Please design the frame of a robot's wire feeder: it holds everything inside, and two thin covers close its left and right. Datum is the centre of the four feet, at the floor's underside; x is forward, y left.

- Feet: x ±100, y ±56, with insulating bushes of 7 mm.
- Wire drive, 2.6 kg: M5 from below at x -17 and 63, y 0. It ends at x 83 and reaches 149 mm up. The wire runs at y 36, 99 mm up.
- Front: torch socket on the wire's line, a 42 mm body that reaches 34 mm in, three M4 on 55 mm. One more M4 at y -30, 13 mm up.
- Rear (y, height): wire 36, 99; gas -46, 21, both M12; current 52, 39; leads 0, 17, both M16.
- Gas valve: M4 at x -79, y -38 and -54.
- Covers: M4 at the top, x ±114, y ±30, and in the floor, x ±77, y ±72.

The drive goes in from the side and needs air. Load 3 g. 300 a year.

Since the drive enters sideways and covers close both sides, the frame can be a U: floor, front and rear from one strip of 2 mm DC01, laser cut. Two tabs, 18 mm deep, are bent in at the top to hold the covers' upper screws.

The walls stand at x ±124. From the front one the socket reaches back to x 90, which leaves 7 mm to the drive. The frame is 187 mm high and 159 wide. Its upper corners are bevelled by 20 mm.

All cover and socket screws, and one more in the front wall, turn in clinch nuts M4, twelve in all, because 2 mm of sheet holds no useful thread. The foot holes are 7.2 mm for the insulating bushes. Five slots of 44 by 3 mm in the front wall let air in below the socket. Coating comes last.

The model, in CadQuery:

```python
"""Feeder case. The datum, the centre of the four feet at the floor's underside, lies at x 17, y 0, z 91."""

import cadquery as cq

CLEARANCE = {3: 3.4, 4: 4.5, 5: 5.5, 6: 6.6, 8: 9, 10: 11, 12: 14}
CLINCH = {3: (4.2, 6.3, 1.5), 4: (5.4, 7.9, 2), 5: (6.4, 8.7, 2)}  # self-clinching nuts: hole, body, height

FEEDER_X, FEEDER_W, FEEDER_Z, FEEDER_BEVEL = (-107, 141), 82, (91, 278), 20
CASE_T = 2
HOOD_T = 1.2
TAB = 18
FEET = [(x, y) for x in (-83, 117) for y in (56, -56)]
FOOT_BUSH_D = 7  # with the nylon feet, the bushes insulate the case from the robot
VENTS = [(34, z) for z in range(110, 151, 10)]
WIRE_Y, WIRE_Z = 36, 190
FLOOR = cq.Plane((0, 0, FEEDER_Z[0]), (1, 0, 0), (0, 0, -1))
ROOF = cq.Plane((0, 0, FEEDER_Z[1]), (1, 0, 0), (0, 0, 1))
CASE_FRONT = cq.Plane((FEEDER_X[1], 0, 0), (0, 1, 0), (1, 0, 0))
CASE_REAR = cq.Plane((FEEDER_X[0], 0, 0), (0, 1, 0), (-1, 0, 0))
HOOD_SPOTS = {
    "roof": [(x, y) for x in (FEEDER_X[0] + 10, FEEDER_X[1] - 10) for y in (30, -30)],
    "floor": [(x, y) for x in (-60, 94) for y in (-72, 72)],
}
DRIVE_SPOTS, VALVE_SPOTS = [(0, 0), (80, 0)], [(-62, 38), (-62, 54)]  # seen from below
SOCKET_HOLE, SOCKET_CIRCLE = 42.5, 55
REAR_PORTS = {"wire": (WIRE_Y, WIRE_Z, 12), "gas": (-46, 112, 12), "current": (52, 130, 16), "leads": (0, 108, 16)}  # y, z, thread

(rear, front), (low, top), w = FEEDER_X, FEEDER_Z, FEEDER_W - HOOD_T - 1.3
tab = w - FEEDER_BEVEL
length, height = front - rear, top - low
middle = ((rear + front) / 2, 0, (low + top) / 2)

# The bent sheet, open at both sides and between the tabs
inside = (
    cq.Workplane("XY", origin=middle)
    .box(length - 2 * CASE_T, 2 * w, height - 2 * CASE_T)
    .edges("|Y")
    .fillet(CASE_T)
)
opening = cq.Workplane("XY", origin=(middle[0], 0, top)).box(length - 2 * TAB, 2 * w, 20)
case = (
    cq.Workplane("XY", origin=middle)
    .box(length, 2 * w, height)
    .edges("|Y")
    .fillet(2 * CASE_T)
    .cut(inside)
    .cut(opening)
)

# Bevelled upper corners and narrower tabs
side = [(tab, top + 1), (tab, top - 2 * CASE_T), (w, top - 2 * CASE_T - FEEDER_BEVEL), (w, low - 1)]
bevelled = (
    cq.Workplane("YZ", origin=(rear - 1, 0, 0))
    .polyline(side + [(-y, z) for y, z in side[::-1]])
    .close()
    .extrude(length + 2)
)
case = case.intersect(bevelled)

# Front: vents, wire socket and nuts
case = (
    case.copyWorkplane(cq.Workplane(CASE_FRONT))
    .pushPoints(VENTS)
    .slot2D(44, 3)
    .cutBlind(-CASE_T)
    .pushPoints([(-30, 104)])
    .hole(CLINCH[4][0], CASE_T)
    .pushPoints([(WIRE_Y, WIRE_Z)])
    .hole(SOCKET_HOLE, CASE_T)
    .center(WIRE_Y, WIRE_Z)
    .polarArray(SOCKET_CIRCLE / 2, 30, 360, 3)
    .hole(CLINCH[4][0], CASE_T)
)

# Rear ports
case = case.copyWorkplane(cq.Workplane(CASE_REAR))
for y, z, d in REAR_PORTS.values():
    case = case.pushPoints([(y, -z)]).hole(d + 0.4, CASE_T)

# Roof
case = (
    case.copyWorkplane(cq.Workplane(ROOF))
    .pushPoints(HOOD_SPOTS["roof"])
    .hole(CLINCH[4][0], CASE_T)
)

# Floor: hood nuts, feet, drive and valve
case = (
    case.copyWorkplane(cq.Workplane(FLOOR))
    .pushPoints(HOOD_SPOTS["floor"])
    .hole(CLINCH[4][0], CASE_T)
    .pushPoints(FEET)
    .hole(FOOT_BUSH_D + 0.2, CASE_T)
    .pushPoints(DRIVE_SPOTS)
    .hole(CLEARANCE[5], CASE_T)
    .pushPoints(VALVE_SPOTS)
    .hole(CLEARANCE[4], CASE_T)
)

result = case
```
